Four M3 cap screws on a 20 mm circle hold a carbon propeller to its motor, and their heads must not bite into the carbon. The hub is 34 mm across and 10 mm thick, with a 10 mm bore; at up to 7,000 rpm it passes 5.85 N m and pulls away from the motor with as much as 197 N. Design what goes between the screw heads and the hub, for outdoor use, 48 a year.

The torque alone asks 5.85 / (4 × 0.010) = 146 N of each screw, and it should pass by friction under a firm clamp. A bare M3 head presses on only about 15 mm² round its hole, which could crush the carbon and let the clamp force fade.

One round plate under all four heads bears on about 590 mm², nine times as much as the four heads together. It is 3 mm thick, so that it stays flat between the screws. At 30 mm across it stays inside the hub and leaves 3.3 mm of metal outside each hole.

I cut it by laser from aluminium 6061, which is light on a spinning part, tumble the edges smooth and paint it black. The screw holes are 3.4 mm, and there is a 6 mm hole in the middle. The plate is the same on both faces and in all four quarter turns, so it cannot be fitted wrongly or upset the balance.

CAD program (CadQuery, mm):

```python
"""Propeller clamp."""

import cadquery as cq

PROP_PCD = 20
CLAMP_D = 30
CLAMP_T = 3

clamp = (
    cq.Workplane("XY")
    .circle(CLAMP_D / 2)
    .extrude(CLAMP_T)
    .cut(
        cq.Workplane("XY")
        .polarArray(PROP_PCD / 2, 45, 360, 4)
        .circle(3.4 / 2)
        .extrude(CLAMP_T)
    )
    .cut(cq.Workplane("XY").circle(6 / 2).extrude(CLAMP_T))
)

result = clamp
```
